Liquid feed for a fog nozzle, in which compressed air at 2.8 bar tears peroxide solution into droplets.

The nozzle, measured inward from its rear face:
- counterbore 10.2 mm in diameter to 2 mm, thread M10 × 1 to 9 mm, chamber 9 mm in diameter to 32 mm
- air enters from the side at 14 mm; the outlet, 0.7 mm in diameter, begins at 34.5 mm on the axis

The liquid must leave on the axis, within 10 mm of the outlet, without choking the air. A PTFE ring, 10 × 14 × 1 mm, seals at the rear face. Behind it comes a tube fitting with an M5 thread 4 mm long.

Three nozzles share one pump, 5 ml/min each and up to 13. They differ by 37 mm in height, and should still get similar amounts. The part must come out for cleaning. 450 a year.

Turned from 14 mm hexagon bar in 316, the jet needs no milling: the bar's own flats take the spanner, and they cover the sealing ring. PTFE paste keeps the stainless threads from galling.

The first 1.5 mm under the hexagon are plain: they pass the ring and enter the counterbore, so the ring is squeezed before any thread runs out. About 6 mm of thread engage.

A 5.5 mm stem runs on to 29 mm, 5.5 mm short of the outlet, and ends in a cone. Round it, 40 mm² stay open for air, a hundred times the outlet's area.

A 3 mm bore brings the liquid forward, and only the last 2.5 mm narrow to 0.3 mm. This is the tightest place in each branch, so tube lengths don't matter. It drops about 10 kPa at 13 ml/min and 2.1 kPa at 5, against 0.36 kPa from the height difference. At 5 ml/min the lowest nozzle gets about 5.4 ml/min and the others 4.8 each, so it gets some 12% more than they do. A 0.4 mm bore would be easier to drill, but drops only about 0.7 kPa at that rate: the lowest nozzle would get about 6.2 ml/min and the others 4.4, some 40% more. The sharing is closest to its limit at 5 ml/min, so it must be tested there.

The model, in CadQuery:

```python
"""Jet. Screwed into the nozzle's back with PTFE paste, against galling; it brings the liquid to the orifice.
z points forward along the axis; the nozzle's rear face lies at z = -37."""

import math

import cadquery as cq

NOZZLE_L = 37
JET_THREAD, JET_HEX, JET_STEM, JET_TIP, JET_BORE = (10, 1, 9), (14, 9), 5.5, -8, (3, 0.3)
JET_LAND = 2.5  # the fine bore's length: its 2 kPa at 5 ml/min shares the liquid out among the three nozzles
LIQUID = (4, 5, 10, 17)


def turned(*profile):
    """A piece turned about z from its half section (diameter, z)."""
    return cq.Workplane("XZ").polyline([(d / 2, z) for d, z in profile]).close().revolve(360, (0, 0, 0), (0, 1, 0))


JET_SEAT = -NOZZLE_L - 1
JET_END = JET_SEAT - JET_HEX[1]

thread, _, length = JET_THREAD
jet = (
    cq.Workplane("XY", origin=(0, 0, JET_END))
    .polygon(6, JET_HEX[0] / math.cos(math.pi / 6))
    .extrude(JET_HEX[1])
    .union(turned((0, JET_SEAT), (thread, JET_SEAT), (thread, JET_SEAT + length - 0.7), (thread - 1.4, JET_SEAT + length), (JET_STEM, JET_SEAT + length),
                  (JET_STEM, JET_TIP - 2.5), (2.5, JET_TIP), (0, JET_TIP)))
    .faces("<Z").workplane().hole(JET_BORE[1])
    .faces("<Z").workplane().hole(JET_BORE[0], JET_TIP - JET_LAND - JET_END)
    .faces("<Z").workplane().hole(LIQUID[1], 6)
)

result = jet
```
